The outside of a C13 connector has to fit an appliance inlet, serve as a handle and hold the cord. Distances run back from the mating face.

1. Nose: 23 x 15.8 mm, at least 18 mm long, chamfered 5 mm on the earth side.
2. Pins of 2 x 4 mm enter at x ±7, z -2 and x 0, z +2.
3. A hard sleeve with the contacts lies inside, from 4.8 to 40 mm, up to 21.1 x 13.7 mm, with windows of 2.4 x 4.6 mm. Its contacts reach 9 mm out from the centre line sideways and 5.5 mm below it.
4. In the mould, the sleeve sits on bars through its windows and is steadied by four 1.4 mm pins.
5. The PVC-jacketed cord, 9.3 mm across, starts at 40 mm. It pulls with 133 N.
6. The hand pulls with up to 50 N.
7. Room behind the nose: 31 x 23 mm, to 75 mm.
8. 500,000 a year.

PVC fuses to the cord's jacket, so one shot over sleeve and cord makes nose, handle and strain relief together. The jacket is buried for 13.5 mm, and 133 / (π x 9.3 x 13.5) = 0.34 MPa on the bond.

The nose is 19 mm long. Only about 1 mm of PVC covers the sleeve there, but with the sleeve's wall the contacts lie 2.4 mm under the surface. The slots open as funnels, from 4 x 6.2 mm at the face to 3 x 5.2 mm, and lead the pins in.

Behind the nose the handle widens to 25.2 mm, a shoulder of 1.1 mm on each side. Three ribs above and below, 0.7 mm high, keep the fingers from slipping. A collar 14.6 mm across ends the part at 53.5 mm. The mould parts at mid height, with 1° of draft on the sides. The steel that holds the sleeve and centres the cord leaves small round holes.

The model, in build123d:

```python
"""C13 body. The melt pots crimps and cores; the three pockets are shut off from it by the cap and the load bars, and stay empty."""

from functools import cache
from math import cos, radians, sin, tan
from build123d import *

POLE_PITCH, EARTH_OFFSET = 14, 4
POLES = {"Line": (POLE_PITCH / 2, -EARTH_OFFSET / 2), "Neutral": (-POLE_PITCH / 2, -EARTH_OFFSET / 2), "Earth": (0, EARTH_OFFSET / 2)}
NOSE, NOSE_L, NOSE_R = (23, 15.8, 5), 19, 3
SLOT, WINDOW, FUNNEL, FUNNEL_ANGLE = (3, 5.2), (2.4, 4.6), 0.5, 25  # a slot in the PVC, and the insert's window behind it
DRAFT, PVC_DRAFT = 0.5, 1
GATE_STUB = 0.5  # how far a trimmed gate may stand proud
EDGE_R, KEY_R, RIM_R = 2.4, 1.2, 0.5
RIB_L, RIB_W, RIB_H, RIB_PITCH = 15.6, 1.6, 0.7, 5.1
COLLAR_HOLE_D, COLLAR_HOLE_PITCH, COLLAR_HOLE_BACK, COLLAR_CONE = 1.8, 5, 4.5, 0.3
GRIP_L = 65
SPIGOT_END = 24
BARREL_Y = SPIGOT_END + 1
BODY, BODY_END, BODY_RIB = (25.2, NOSE[1], 0), 45, 26.5
BODY_COLLAR_D, BODY_L, SHOULDER_R = 14.6, 53.5, 0.7
HOLD_D, HOLD_TOP, HOLD_UNDER = 1.4, (7.5, 18.5), 17.5
HOLD_DEPTH, SOCKET_Z = 1.5, 5.6  # the lower pins end on the insert, the upper ones in sockets of insert and cap
PANEL_W, PANEL_DEPTH = 7.5, 0.1
STRIP_T, BEND_R = 0.7, 0.7  # half-hard brass strip
CHANNEL_W, CHANNEL_FLOOR, CHANNEL_TOP = 2.6, -2.8, 2.3  # inside sizes
NECK_TOP = -1.5  # the neck is the narrowest section: 4 mm2, for 15 A
LEAF_LOW, LEAF_TOP, RELIEF_R = -1.3, 1.7, 1.2  # the leaf's edges at its tip (4.2 mm2 a pair), and the radius under its root
LEAF_ANGLE = 5.8  # the leaves lean in to a gap of 1.6; with their channel they give 0.2 each to a pin, at 10 N
LIP_L, LIP_ANGLE = 1, 16
CREST_Y, ROOT_Y, CHANNEL_Y, NECK_Y, CRIMP_Y, CRIMP_END = 7.6, 12.7, 14, 17, 20.5, 25
CRIMP_R, WING_ROOT, WING_ANGLE = 0.8, -0.8, 10  # until they are crimped, the wings flare to take the conductor
INSERT_Y, POCKET_Y, CHAMBER_Y, INSERT_END = 4.8, 6.4, 26.5, 40
INSERT_X, INSERT_LOW, INSERT_R, WALL = 10.55, -7, 2, 1.1
ROOF = (INSERT_X, 2.2), (5.2, 3.2), (3.2, 6.8)
POCKET_W, POCKET_TOP, POCKET_R, STEP_Z, PLAY = 4.4, 2.7, 0.4, -2.4, 0.08
WINDOW_LEAD, THROAT = 0.2, 0.3  # lead-ins, for the pins in front and for the contacts behind
KEEL_W, KEEL_Z, KEEL_R = 6, -2.8, 1.5  # groove under the earth pocket
CAP_T, CAP_WEDGE, CAP_PLAY, CAP_LAP = 2.4, 1, 0.1, 0.4  # the slot's width, lean of each face, play behind the cap, least land beside a pocket
NOTCH_GRIP = 0.04
CAP_Y = HOLD_TOP[1] - CAP_T / 2  # under the rear holding pin, which clamps it down during the shot
CORD_D = 9.3
CORE_D, CORE_CIRCLE = 3.4, 2.1
WIRE_D = 1.5  # the strands as a crimp squeezes them, by 15%; beside it they are a loose bunch of 1.9
BARE_L, STRAIGHT_L, FAN_L, BUNDLE_L = 6.5, 1, 12, 5
EARTH_SAG = 1.8  # slack, so that the earth core is the last to take a pull
WIRE_Z = CHANNEL_FLOOR + WIRE_D / 2
STANDING, UPRIGHT = (Align.CENTER, Align.MIN), (Align.CENTER, Align.CENTER, Align.MIN)


def forward(y):
    """A cross plane that looks toward the mating face."""
    return Plane.XZ.offset(-y)


def rearward(y):
    """A cross plane that looks toward the cord."""
    return Plane((0, y, 0), x_dir=(-1, 0, 0), z_dir=(0, 1, 0))


def both_sides(*right):
    """The corners of a symmetric outline, from its right half."""
    return [*right, *[(-x, z) for x, z in reversed(right)]]


def drafted(section, plane, length, angle=DRAFT):
    """A section extruded from a plane, narrowing as it goes."""
    with BuildPart() as solids:
        for face in section.faces():
            prism = Solid.extrude(plane * face, plane.z_dir * length)
            add(prism.draft(prism.faces().filter_by(plane, reverse=True), plane, angle))
    return solids.part


def keyed(size, corner_r, side_draft=0, grow=0):
    """The six-sided section; side_draft leans its sides in from the parting line."""
    w, h, key = size[0] / 2 + grow, size[1] / 2 + grow, size[2]
    lean, parting = tan(radians(side_draft)), [(w, 0)] if side_draft else []
    with BuildSketch() as section:
        Polygon(*both_sides((w - h * lean, -h), *parting, (w - (h - key) * lean, h - key), (w - key, h)), align=None)
        fillet([v for v in section.vertices() if v.Y > 1], KEY_R)
        fillet(section.vertices().group_by(Axis.Y)[0], corner_r)
    return section.sketch


def rounded_block(size, start, end, radius):
    """A PVC block, parted at mid height; one with key chamfers is cut flat at its front."""
    w, h, key = size
    front = start - 1 if key else start
    with BuildPart() as block:
        with BuildSketch():
            with Locations((0, front)):
                Rectangle(w, end - front, align=STANDING)
        extrude(amount=h / 2, both=True, taper=PVC_DRAFT)
        if key:
            split(bisect_by=rearward(start))
            chamfer(block.edges().filter_by(Axis.Y).group_by(Axis.Z)[-1], key)
        fillet([e for e in block.edges() if e.center().Y > start + 1 and abs(e.center().Z) > 0.1], radius)
    return block.part


def ribs(first, height):
    """Three cross ribs above and below a grip."""
    with BuildPart() as rib:
        with BuildSketch():
            SlotOverall(RIB_L, RIB_W)
            split(bisect_by=Plane.XZ)
        revolve(axis=Axis.X)
    with BuildPart() as rows:
        with Locations([(0, first + k * RIB_PITCH, side * (height / 2 + RIB_H - RIB_W / 2)) for k in range(3) for side in (1, -1)]):
            add(rib.part)
    return rows.part


def collar(d, start, end):
    """The round cord entry, with the holes of the pins that centre the cord in the mould."""
    with BuildPart() as entry:
        with BuildSketch():
            Polygon((0, start), (d / 2, start), (d / 2, end - COLLAR_CONE), (CORD_D / 2, end), (0, end), align=None)
        revolve(axis=Axis.Y)
        with Locations((0, end - COLLAR_HOLE_BACK)), GridLocations(COLLAR_HOLE_PITCH, 0, 2, 1):
            Cylinder(COLLAR_HOLE_D / 2, d, mode=Mode.SUBTRACT)
    return entry.part


def stub(face, d):
    """Room for the most that is left of a gate; the PVC closes round the real stub"""
    with BuildPart() as rest:
        with BuildSketch(face):
            Circle(d / 2 + 0.1)
        extrude(amount=GATE_STUB, both=True)
    return rest.part


def in_jacket(pole):
    """Where a core lies in the jacket, seen from the C13; the cores' lay and paper wrap are left out"""
    turn = radians({"Earth": 90, "Neutral": 210, "Line": 330}[pole])
    return CORE_CIRCLE * cos(turn), CORE_CIRCLE * sin(turn)


def tail(pole, male):
    """Where a core's insulation ends, and the places through which it turns in to the jacket."""
    (x, z), (u, v) = POLES[pole], in_jacket(pole)
    start = Vector(-x, BARREL_Y + BARE_L, z) if male else Vector(x, CRIMP_Y + BARE_L, z + WIRE_Z)
    a = start + Vector(Y=STRAIGHT_L)
    b = Vector(-u if male else u, a.Y + FAN_L, v)
    return [start, a, (a + b) / 2 - Vector(Z=EARTH_SAG), b] if pole == "Earth" else [start, a, b]


def make_bare_conductor():
    with BuildPart() as wire:
        with BuildSketch(forward(0)):
            Circle(WIRE_D / 2)
        extrude(amount=BARE_L)
    return wire.part


def bare_conductors(male):
    return [Pos(tail(pole, male)[0]) * make_bare_conductor() for pole in POLES]


@cache
def make_cord_end(male, beyond=0):
    """The length of cord that lies in one end: the jacket, and three cores that fan out of it."""
    with BuildPart() as end:
        for pole in POLES:
            start, *fan = tail(pole, male)
            with BuildLine():
                Line(start, fan[0])
                for a, b in zip(fan, fan[1:]):
                    TangentArc(a, (a + b) / 2, tangent=(0, 1, 0))
                    TangentArc(b, (a + b) / 2, tangent=(0, -1, 0))
            with BuildSketch(Plane(start, z_dir=(0, 1, 0))):
                Circle(CORE_D / 2)
            sweep()
        with BuildSketch(forward(b.Y)):  # the gap between the cores, too narrow for the melt, is drawn solid
            Circle(CORE_CIRCLE)
        extrude(amount=BUNDLE_L)
        with BuildSketch(rearward(b.Y)):
            Circle(CORD_D / 2)
        extrude(amount=(GRIP_L if male else BODY_L) + beyond - b.Y)
    return end.part


WALL_X, FLOOR_Z = (CHANNEL_W + STRIP_T) / 2, CHANNEL_FLOOR - STRIP_T / 2
LEAF_L = (ROOT_Y - CREST_Y) / cos(radians(LEAF_ANGLE))


def bent_strip(*corners):
    """The section of the contact strip along a centre line."""
    with BuildSketch() as section:
        with BuildLine():
            FilletPolyline(*corners, radius=BEND_R + STRIP_T / 2)
        trace(line_width=STRIP_T)
    return section.sketch


def trough(grow, top, top_r=POCKET_R):
    """The inside of the contact's channel, larger by grow, and closed at the height top."""
    with BuildSketch() as section:
        with Locations((0, CHANNEL_FLOOR - grow)):
            Rectangle(CHANNEL_W + 2 * grow, top - CHANNEL_FLOOR + grow, align=STANDING)
        fillet(section.vertices().group_by(Axis.Y)[0], BEND_R + grow)
        fillet(section.vertices().group_by(Axis.Y)[-1], top_r)
    return section.sketch


def crimp_section():
    """The two wings, rolled down on the conductor while the floor keeps its shape; their curl and seam are left out"""
    with BuildSketch() as section:
        add(trough(STRIP_T, CHANNEL_FLOOR + WIRE_D + STRIP_T, CRIMP_R))
        with Locations((0, WIRE_Z)):
            Circle(WIRE_D / 2, mode=Mode.SUBTRACT)
    return section.sketch


def channel(top, *wing):
    """The contact's section, with upright walls to the height top."""
    return bent_strip(*both_sides(*wing, (WALL_X, top), (WALL_X, FLOOR_Z)))


WING_L = (crimp_section().area - channel(WING_ROOT).area) / (2 * STRIP_T)


@cache
def make_contact(crimped=True):
    """A fork whose two leaves press on the flats of the pin; a low neck parts its channel from the crimp wings."""
    crest = Vector(WALL_X, ROOT_Y) + Vector(0, -LEAF_L).rotate(Axis.Z, -LEAF_ANGLE)
    lip = crest + Vector(0, -LIP_L).rotate(Axis.Z, LIP_ANGLE)
    wing = Vector(WALL_X, WING_ROOT) + Vector(0, WING_L).rotate(Axis.Z, -WING_ANGLE)
    with BuildPart() as contact:
        with BuildSketch(Plane.XY.offset(LEAF_LOW)):
            add(bent_strip((WALL_X, CHANNEL_Y), (WALL_X, ROOT_Y), crest, lip))
            mirror(about=Plane.YZ)
        extrude(amount=CHANNEL_TOP - LEAF_LOW)
        with BuildSketch(forward(CRIMP_Y)):
            add(channel(CHANNEL_TOP))
        extrude(amount=CRIMP_Y - CHANNEL_Y + RELIEF_R)
        with BuildSketch(Plane.YZ):  # the relief under the leaves, their taper, and the notch over the neck
            with Locations((CHANNEL_Y, LEAF_LOW)):
                RectangleRounded(CHANNEL_Y, CHANNEL_Y, RELIEF_R, align=Align.MAX)
            Polygon((0, LEAF_TOP), (CREST_Y, LEAF_TOP), (ROOT_Y, CHANNEL_TOP), (0, CHANNEL_TOP), align=None)
            with Locations((NECK_Y, NECK_TOP)):
                Rectangle(CRIMP_Y - NECK_Y, CHANNEL_TOP - NECK_TOP, align=Align.MIN)
        extrude(amount=POCKET_W, both=True, mode=Mode.SUBTRACT)
        with BuildSketch(forward(CRIMP_END)):
            add(crimp_section() if crimped else channel(WING_ROOT, (wing.X, wing.Y)))
        extrude(amount=CRIMP_END - CRIMP_Y)
    return contact.part


def contacts():
    return [Pos(x, 0, z) * make_contact() for x, z in POLES.values()]


CAP_END, LAND_Z = CAP_Y + CAP_T, NECK_TOP - EARTH_OFFSET / 2
INSERT_GATE = Plane((POLE_PITCH / 4, INSERT_Y, EARTH_OFFSET / 4), z_dir=(0, -1, 0)), 2.2
CAP_GATE = Plane((INSERT_X - (INSERT_END - CAP_END) * tan(radians(DRAFT)), CAP_END - CAP_PLAY, 0), z_dir=(1, 0, 0)), 1.4


def at_poles(section):
    with BuildSketch() as three:
        with Locations(*POLES.values()):
            add(section)
    return three.sketch


def outline():
    with BuildSketch() as section:
        Polygon(*both_sides((INSERT_X, INSERT_LOW), *ROOF), align=None)
        fillet(section.vertices().group_by(Axis.Y)[0], INSERT_R)
    return section.sketch


def envelope():
    return drafted(outline(), forward(INSERT_END), INSERT_END - INSERT_Y)


def pocket(play, floor=-NOSE[1]):
    """The three pockets' section: below, the outside of the contact's channel with this play; above, room for it to open."""
    with BuildSketch() as section:
        with Locations((0, NECK_TOP)):
            Rectangle(POCKET_W, POCKET_TOP - NECK_TOP, align=STANDING)
        fillet(section.vertices().group_by(Axis.Y)[-1], POCKET_R)
        add(trough(STRIP_T + play, 0))
        split(bisect_by=Plane.XZ.offset(-floor), keep=Keep.BOTTOM)
    return at_poles(section.sketch)


@cache
def pockets():
    """From the rear: a hood that is open below, three throats, the seats of the necks, the pockets, and a step that stops the contacts."""
    mouths = at_poles(trough(STRIP_T + THROAT, POCKET_TOP + THROAT, POCKET_R + THROAT))
    with BuildSketch() as hood:
        add(outline())
        offset(amount=-WALL, kind=Kind.INTERSECTION)
        with Locations((0, INSERT_LOW + INSERT_R)):
            Rectangle(*NOSE[:2], align=(Align.CENTER, Align.MAX))
    with BuildPart() as room:
        add(drafted(hood.sketch, forward(INSERT_END), INSERT_END - CHAMBER_Y))
        add(drafted(mouths, rearward(CAP_END + THROAT), CHAMBER_Y - CAP_END, -DRAFT))
        add(drafted(mouths, forward(CAP_END + THROAT), THROAT, 45))
        with BuildSketch(rearward(CAP_Y - PLAY)):  # the seats have no play; the core strips over so low a bead
            add(pocket(0))
        extrude(amount=PLAY + CAP_T + THROAT)
        add(drafted(pocket(PLAY), forward(CAP_Y - PLAY), CAP_Y - CHANNEL_Y))
        add(drafted(pocket(PLAY, STEP_Z), forward(CAP_Y - PLAY), CAP_Y - PLAY - POCKET_Y))
    return room.part


def windows():
    """The openings in the insert's front wall; the load bars of the body's mould fill them and seat in their lead-ins."""
    with BuildSketch() as section:
        Rectangle(*WINDOW)
    with BuildPart() as openings:
        with BuildSketch(forward(POCKET_Y)):
            add(at_poles(section.sketch))
        extrude(amount=POCKET_Y - INSERT_Y)
        add(drafted(at_poles(section.sketch), forward(INSERT_Y + WINDOW_LEAD), WINDOW_LEAD, -45))
    return openings.part


def wedge(teeth=False):
    """The slot for the cap, down to the level of the contacts' necks; teeth add the inside of each neck."""
    foot = POCKET_W / 2 + CAP_LAP
    with BuildPart() as slot:
        with BuildSketch(rearward(INSERT_Y)):
            Polygon(*both_sides((foot, LAND_Z + EARTH_OFFSET), (POLE_PITCH / 2 - foot, LAND_Z), (NOSE[0], LAND_Z), (NOSE[0], NOSE[0])), align=None)
            if teeth:
                add(at_poles(trough(0, POCKET_TOP)))
        extrude(amount=INSERT_END)
        split(bisect_by=rearward(CAP_Y).rotated((CAP_WEDGE, 0, 0)))
        split(bisect_by=forward(CAP_END).rotated((-CAP_WEDGE, 0, 0)))
    return slot.part


def holding_pins():
    """The four pins that hold the insert in the body's mould."""
    with BuildPart() as steel:
        with Locations([(0, y, SOCKET_Z) for y in HOLD_TOP]):
            Cylinder(HOLD_D / 2, NOSE[0], align=UPRIGHT)
        with Locations([(x, y, -NOSE[1] / 2) for x, y in both_sides((POLE_PITCH / 2, HOLD_UNDER))]):
            Cylinder(HOLD_D / 2, 2 * HOLD_DEPTH)
    return steel.part


def socket():
    """The front holding pin, which enters the insert's roof."""
    return holding_pins().solids().sort_by(Axis.Y)[0]


@cache
def make_insert():
    """Three pockets give the leaves room to flex, and stop them before they are overbent."""
    with BuildPart() as insert:
        add(envelope())
        with BuildSketch() as keel:
            with Locations((0, KEEL_Z)):
                RectangleRounded(KEEL_W, NOSE[1], KEEL_R, align=(Align.CENTER, Align.MAX))
        add(drafted(keel.sketch, rearward(INSERT_Y), CHAMBER_Y - WALL - INSERT_Y), mode=Mode.SUBTRACT)
        add([pockets(), windows(), wedge(), socket()], mode=Mode.SUBTRACT)
    return insert.part


@cache
def cap_room():
    """The cap, with the play behind it; the film of PVC that creeps in there is left out"""
    with BuildPart() as room:
        add(wedge(teeth=True))
        add(envelope(), mode=Mode.INTERSECT)
        with Locations((0, HOLD_TOP[1], SOCKET_Z)):  # the notch grips the rear holding pin
            Box(HOLD_D - NOTCH_GRIP, 2 * CAP_T, NOSE[1], align=UPRIGHT, mode=Mode.SUBTRACT)
    return room.part


def wired_insert():
    """All that lies in the body's mould, but for the cord."""
    with BuildPart() as film:  # behind the cap, the 0.3 of PVC between each crimp and its trough is left out
        with BuildSketch(forward(CRIMP_END)):
            add(at_poles(trough(STRIP_T + THROAT + PLAY, NECK_TOP + STRIP_T)))
        extrude(amount=CRIMP_END - HOLD_TOP[1])
    return [make_insert(), cap_room(), film.part, *contacts(), *bare_conductors(False), stub(*INSERT_GATE), stub(*CAP_GATE)]


def slots():
    """Three slots with funnels, IEC 60320 C13."""
    depth = FUNNEL / tan(radians(FUNNEL_ANGLE))
    with BuildPart() as cores:
        for grow, y, length, angle in ((2 * FUNNEL, 0, depth, FUNNEL_ANGLE), (0, depth, INSERT_Y - depth, DRAFT)):
            with BuildSketch() as mouths:
                with Locations(*POLES.values()):
                    Rectangle(SLOT[0] + grow, SLOT[1] + grow)
            add(drafted(mouths.sketch, rearward(y), length, angle))
    return cores.part


@cache
def body_form():
    """The IEC 60320 C13 nose, the grip and the collar."""
    h = BODY[1] / 2
    with BuildPart() as body:
        add(rounded_block(BODY, NOSE_L, BODY_END, EDGE_R))
        fillet(body.edges().filter_by_position(Axis.Y, NOSE_L + 0.01, NOSE_L + 1), SHOULDER_R)
        with BuildSketch(rearward(0)):
            add(keyed(NOSE, NOSE_R, PVC_DRAFT))
        extrude(amount=NOSE_L + 1)
        fillet(body.edges().group_by(Axis.Y)[0], RIM_R)
        add([slots(), windows()], mode=Mode.SUBTRACT)
        add(collar(BODY_COLLAR_D, BODY_END - 2 * EDGE_R, BODY_L))
        add(ribs(BODY_RIB, BODY[1]))
        with Locations((0, NOSE_L / 2, -h)):  # shallow panel under the nose
            Box(PANEL_W, NOSE_L, 2 * PANEL_DEPTH, mode=Mode.SUBTRACT)
        add(holding_pins(), mode=Mode.SUBTRACT)
    return body.part


with BuildPart() as body:
    add(body_form())
    add([*wired_insert(), make_cord_end(False)], mode=Mode.SUBTRACT)

result = body.part.solids().sort_by(SortBy.VOLUME)[-1]
```
